- Job: hold up the outer end of a crate washer's loading frame, one leg on each side.
- Foot: a 50 mm square plate with a levelling foot, its top 75 mm above the floor.
- Top: a 50 mm square cap, 2 mm thick, is welded on and keeps water and droppings out of the tube.
- Front face: two level rails of 50 mm square tube end here, centred 100 and 360 mm above the floor.
- Inner face: a cross rail of the same tube ends here, centred at 100 mm.
- Rear face: two M6 studs for a sheet guard, on the leg's centre line at 315 and 360 mm.
- Load: two crates, half the chains, the tail shaft and the frame weigh about 70 kg, or 350 N a leg. For a jammed chain, allow 330 N m of bending where an upper rail meets the leg.
- Surroundings: hosed daily, with droppings and dilute peracetic acid about. The rails are 304 stainless.
- Quantity: 80 a year.

Strength does not set the size: 350 N on 374 mm² is 1 MPa, and a jam adds 330 N m / 5,660 mm³ = 58 MPa, well below 304's yield. What sets the section is the joints. Rails of 50 mm square tube meet the leg on two neighbouring faces, so I use the same 50 × 50 × 2 mm tube. Each rail then ends on a face of its own width, with no ledge beside it to hold dirt.

The leg is 310 mm long. From the foot plate at 75 mm it reaches 385 mm, level with the tops of the upper rails. That also leaves 25 mm of face above the higher guard stud.

Both ends are sawn square, since foot plate and rails are level, and left and right legs are the same piece. It is 304 like the rails, so that it can be welded to them and pickled with them.

The part in FreeCAD (millimetres):

```python
"""Tail leg, upright on z = 0, which is the top of the foot plate, 75 mm above the floor."""

import FreeCAD as App
import Part
from FreeCAD import Vector

TUBE = 50  # legs and rails, square
TUBE_WALL, TUBE_R = 2, 4
LEG_FOOT_Z = 75
TAIL_TOP = 385
length = TAIL_TOP - LEG_FOOT_Z


def rounded_bar(side, radius):
    bar = Part.makeBox(side, side, length, Vector(-side / 2, -side / 2, 0))
    corners = [e for e in bar.Edges if abs(e.CenterOfMass.z - length / 2) < 1e-6]
    return bar.makeFillet(radius, corners)


outside = rounded_bar(TUBE, TUBE_R)
inside = rounded_bar(TUBE - 2 * TUBE_WALL, TUBE_R - TUBE_WALL)
result = outside.cut(inside)
Part.show(result)
```
